A guided vehicle's deck overhangs its main beam by 452 mm, and two of these ribs carry it and a control drawer. Measured out from the beam's face and down from the deck's underside, each rib meets the beam over 533 mm and a 50 x 50 x 8 angle at the outer edge. The angle's foot has its top at 757 down; its upright leg fills 444 to 452 out, below 715 down. The side skin lies at 452. A caster mounting, 0 to 420 out and 508 to 533 down, pushes one rib up with 16 kN. A drawer slide takes M6 screws at 51 and 311 out, 363 down; it carries half of a 30 kg drawer 350 outward. Cables pass a 110 x 90 grommet with 25 corner radii, centred 100 out and 103 down. A splash floor needs M6 threads at 60 and 390 out, 551 down. Forty are needed a year.

The drawer asks little: 150 N moved out by 350 mm is 52 N m, or 200 N on screws 260 mm apart. The caster's 16 kN is 3 MPa of shear over 533 x 10 mm at the beam. So the rib can be one flat 10 mm plate of S235, laser-cut and welded in.

The lower edge runs straight from 20 mm below the beam to an 82 mm wide toe on the angle. A full rectangle would only add weight below the beam. An 8 mm notch at the toe lets the angle's upright leg pass, so the outer edge stays flush for the skin. The toe's corner, 444 out and 757 down, is clipped by 10 x 10 mm. A square one would meet the 7 mm root radius of a rolled angle, which would hold the toe up to 7 mm off the foot.

The slide holes are 7 mm, because the M6 screws pass through from behind into the slide. The splash floor's screws enter from its own side, so those two holes are tapped M6, and 10 mm of plate gives them a full thread. The cable window has the grommet's 25 mm corners.

The part in CadQuery (millimetres):

```python
"""Drawer rib."""

import cadquery as cq

WIDTH = 2000
DECK_Z = 845
DECK_T = 12
BAND_T = 8
SIDE = WIDTH / 2 - BAND_T
UNDER = DECK_Z - DECK_T
PLATE_T = 10
WEB_OUT = 540
WEB_LOW = 300
WAY_R = 25
RIB_WAYS = ((640, 730), (920, 570))
RIB_WAY = (110, 90)
SPLASH_SCREW_XS = (600, 930)
SPLASH_SCREW_DROP = 18
SILL, SILL_T = 50, 8
TOE_CLIP = 10  # clears the root radius of the rolled angle
SKIN_LOW = 68
DRAWER_FACE = 893
DRAWER = (344, 993, 260)
SLIDE_Z = 470
SLIDE_SCREWS = 130
DRAWER_X = DRAWER_FACE - DRAWER[0] / 2
HUNG = cq.Plane(origin=(-WEB_OUT, -UNDER, 0))  # heights over the floor, on a plate whose origin is its top edge
SIGNS = (-1, 1)

drawer = True

toe, sill_top = SKIN_LOW + SILL_T, SKIN_LOW + SILL
way = cq.Sketch().rect(*RIB_WAY).vertices().fillet(WAY_R)

plate = (
    cq.Workplane(HUNG)
    .polyline([
        (WEB_OUT, UNDER),
        (WEB_OUT, WEB_LOW - 20),
        (SIDE - 2 * SILL, toe),
        (SIDE - SILL_T - TOE_CLIP, toe),
        (SIDE - SILL_T, toe + TOE_CLIP),
        (SIDE - SILL_T, sill_top),
        (SIDE, sill_top),
        (SIDE, UNDER),
    ])
    .close()
    .extrude(PLATE_T)
    .pushPoints([RIB_WAYS[not drawer]])
    .placeSketch(way)
    .cutThruAll()
    .pushPoints([(x, WEB_LOW - SPLASH_SCREW_DROP) for x in SPLASH_SCREW_XS])
    .circle(3)
    .cutThruAll()
)
if drawer:
    plate = (
        plate.pushPoints([(DRAWER_X + s * SLIDE_SCREWS, SLIDE_Z) for s in SIGNS])
        .circle(3.5)
        .cutThruAll()
    )

result = plate
```
